Right-hand end of a dressing case, 40 a year, for damp and heated rooms. Datums: finished outer face (inward), mid-depth (rear positive), table (up). Rim at 158 mm.

- Veneer: 0.5 outside.
- Bindings: quarter-round, radius 5, along the bottom (3 to 8 up) and both uprights (±115).
- Back: from 102 rearward, ending 5 inward.
- Bottom: 3 to 12 up, from -83 rearward, ending 5 inward; 2.5 mm screws 9 inward at -60, 10, 80.
- Dividers: 3 thick at -85.5, -22.5, 40.5; tongues to 84 up, 10 inward.
- Rail tenon: -90 to -84, 107.6 to 150 up, to 7 inward.
- Vessel cells: from 14 inward.
- Handle: 1.5 mm faceplate as drawn; box ±43, 92 to 130 up, 9.5 deep; M3 screws from inside at ±39.7 (111 up), ±16 (125 up). Lift 260 N.
- Hinge arm: 4 thick, 3 to 13 inward, from 54 rearward; screw at 66, 8 inward. Its 3 mm stay, 7 inward, swings 36 about 116 and sinks 33, with a 2 mm cross pin, 6 long, centred in it.

The handle box settles the thickness. It is 9.5 mm deep, and 3.5 mm of wood behind it takes the heads of the handle screws, so the finished wall is 13 mm: a 12.5 mm mahogany board under the veneer.

The outer 5 mm runs on past the inner face at the rear and covers the end of the back, which gives a lapped glue joint with no end grain in sight. The bottom's edge is lapped in the same way. The same 5 mm step leaves the seats for the bindings.

The board is routed from both faces and the rim, so inside corners are round, and the grooves run a little past the tongues and tenon to clear them. Divider grooves are 3 mm deep and the rail's mortise 6 mm.

The stay gets a mortise 7 mm wide and 33 mm deep, which leaves 2 mm of play on each side of it, but only 0.5 mm at each end of its 6 mm cross pin, so the mortise can't be narrower. The hinge arm lies flush in the rim.

The model, in CadQuery:

```python
"""Right side. The board of a wall, without its veneer."""

import cadquery as cq

BOTH = (1, -1)
GLUE_LINE, LET_IN = 0.05, 0.1  # a side, in joints and round fittings
PILOT_D = 2.1
LONG_PILOT = 17
HALF_W = 220
HALF_D = 115
RIM = 158
WALL = 13
FRONT_T = 19
RAIL_T = 12
BIND = 5
IN_X, IN_Y, LAP = HALF_W - WALL, HALF_D - WALL, WALL - BIND
BIND_Y = HALF_D - BIND
RAIL_Y, RAIL_BACK = FRONT_T + RAIL_T / 2 - HALF_D, FRONT_T + RAIL_T - HALF_D
PLY = 9
PANEL = 6
VENEER = 0.5
HOUSING = 3
HAUNCH = 8
ROUTER_R = 3
FOOT = 3  # the base leather keeps the swinging edge of the front off the table
FLOOR = FOOT + PLY
SKIRT = FOOT + BIND
SIDE_SCREWS = (-60, 10, 80)
BAY = 140
DIVIDER_T = 3
TONGUE_TOP = 84
CELL = (IN_X - BAY - PANEL, (IN_Y - RAIL_BACK - 2 * DIVIDER_T) / 3)  # for a bottle or a jar
CELL_PITCH = CELL[1] + DIVIDER_T
DIVIDER_YS = [RAIL_BACK - DIVIDER_T / 2 + k * CELL_PITCH for k in range(3)]
GUIDE = (IN_Y - RAIL_BACK, 10, 16)
DRAWER_H = 33
HEADROOM = 0.8
DRAWER_ZS = [FLOOR + GUIDE[2] + k * (DRAWER_H + HEADROOM + PANEL) for k in range(2)]
SHELF_ZS = [z + DRAWER_H + HEADROOM for z in DRAWER_ZS]
DECK = SHELF_ZS[1] + PANEL
HINGE_Y = HALF_D + 1
ARM_W = 10
ARM_L = 62
ARM_T = 4  # thicker than the hinge's 3 mm plate, as the stay pulls on the arm
ARM_SCREW = (IN_X + ARM_W / 2, HINGE_Y - 50)
STAY_X = 213
STAY_OUT = 36
STAY_POCKET = 33
STAY_NOTCH = 4
HANDLE_Z = 114
HANDLE_BOX = (-43, -22, 43, 16)
FACE_T = 1.5
BOX_T = 9.5
HANDLE_SCREWS = [(s * x, y) for s in BOTH for x, y in ((39.7, -3), (16, 11))]  # at the edges of the recess, where the wood is backed
CARTOUCHE = [(0, 25.5), (11, 18), (24, 15.5), (30, 15.5), (37, 16.5), (38.5, 27), (44.5, 21), (45.5, 6), (56, 0.2), (60.5, 0), (56, -0.2),
             (46.5, -4), (43, -13), (40.5, -21.5), (30.5, -22), (26, -27), (20, -27), (9, -24), (0, -29)]


def slab(corners, depth, r, on, grow=0):
    """A rounded rectangle sketched on a face and extruded behind it."""
    x0, y0, x1, y1 = corners
    return (
        on.center((x0 + x1) / 2, (y0 + y1) / 2)
        .rect(x1 - x0 + 2 * grow, y1 - y0 + 2 * grow)
        .extrude(-depth)
        .edges(cq.selectors.ParallelDirSelector(on.plane.zDir))
        .fillet(r)
    )


def shaped(points, grow, hollows):
    """A symmetric outline of arcs; its points are rounded to the smallest cutter"""
    loop = [(-x, y) for x, y in points] + points[-2:0:-1] + [points[0]]
    outline = cq.Workplane("XY").moveTo(*loop[0])
    for k in range(1, len(loop), 2):
        outline = outline.threePointArc(loop[k], loop[k + 1])
    wire = outline.close().val()
    return wire.offset2D(0.8 + grow + hollows)[0].offset2D(-hollows)[0]


def inner(t):
    """The inner face of a wall, with the outer face's x and y; cuts on it have negative depths."""
    return cq.Workplane("XY", origin=(0, 0, -t))


# A wall has its outer face on z = 0 and its rim toward +y; on the rim, y counts inward.
rim = cq.Workplane(cq.Plane((0, RIM, 0), (1, 0, 0), (0, 1, 0)))
# The far face, seen from behind.
behind = cq.Workplane(cq.Plane((0, HANDLE_Z, -WALL), (-1, 0, 0), (0, 0, -1)))
handle = cq.Workplane("XY", origin=(0, HANDLE_Z, 0))
toe = RAIL_BACK - HOUSING

# leaves the rebates for back, bottom and binding
core = (
    inner(BIND)
    .polyline([(-HALF_D, SKIRT), (-BIND_Y, SKIRT), (-BIND_Y, FOOT), (toe, FOOT),
               (toe, FLOOR), (IN_Y, FLOOR), (IN_Y, RIM), (-HALF_D, RIM)])
    .close()
    .extrude(-LAP)
    .edges(cq.selectors.NearestToPointSelector((toe, FLOOR, -BIND - LAP / 2)))
    .fillet(ROUTER_R)
)
side = (
    inner(VENEER)
    .center(0, (SKIRT + RIM) / 2)
    .rect(2 * BIND_Y, RIM - SKIRT)
    .extrude(VENEER - BIND)
    .union(core)
)

for y in DIVIDER_YS:
    side = side.cut(slab((y - DIVIDER_T / 2, 0, y + DIVIDER_T / 2, TONGUE_TOP + 2), -HOUSING, 1.5, inner(WALL), GLUE_LINE))
side = side.cut(slab((RAIL_Y, DECK - ROUTER_R, RAIL_BACK, RIM - HAUNCH + ROUTER_R), -2 * HOUSING, ROUTER_R, inner(WALL), GLUE_LINE))

# The handle: its face plate, its box and its screws
plate = (
    cq.Workplane("XY")
    .add(shaped(CARTOUCHE, LET_IN, 0.8))
    .toPending()
    .extrude(FACE_T, both=True)
    .translate((0, HANDLE_Z, 0))
)
side = side.cut(plate).cut(slab(HANDLE_BOX, BOX_T, 5, handle, LET_IN))
side = side.copyWorkplane(behind).pushPoints(HANDLE_SCREWS).cskHole(3.4, 6.72, 90)  # ISO 10642 M3

# 2.5 mm wood screws, up through the bottom
side = (
    side.copyWorkplane(cq.Workplane("XZ", origin=(0, FLOOR, 0)))
    .pushPoints([(x, LAP / 2 - WALL) for x in SIDE_SCREWS])
    .hole(1.8, 12)
)

# The recess for a leaf's arm, and the mortise for the stay.
side = side.cut(slab((HINGE_Y - ARM_L, WALL - ARM_W, HINGE_Y, 2 * WALL), ARM_T, 1.5, rim, LET_IN))
side = side.cut(slab((HINGE_Y - STAY_OUT - 4, HALF_W - STAY_X - 3.5, IN_Y + STAY_NOTCH, HALF_W - STAY_X + 3.5), STAY_POCKET, 3.2, rim))
side = side.copyWorkplane(rim).pushPoints([(ARM_SCREW[1], HALF_W - ARM_SCREW[0])]).hole(PILOT_D, LONG_PILOT)

result = side
```
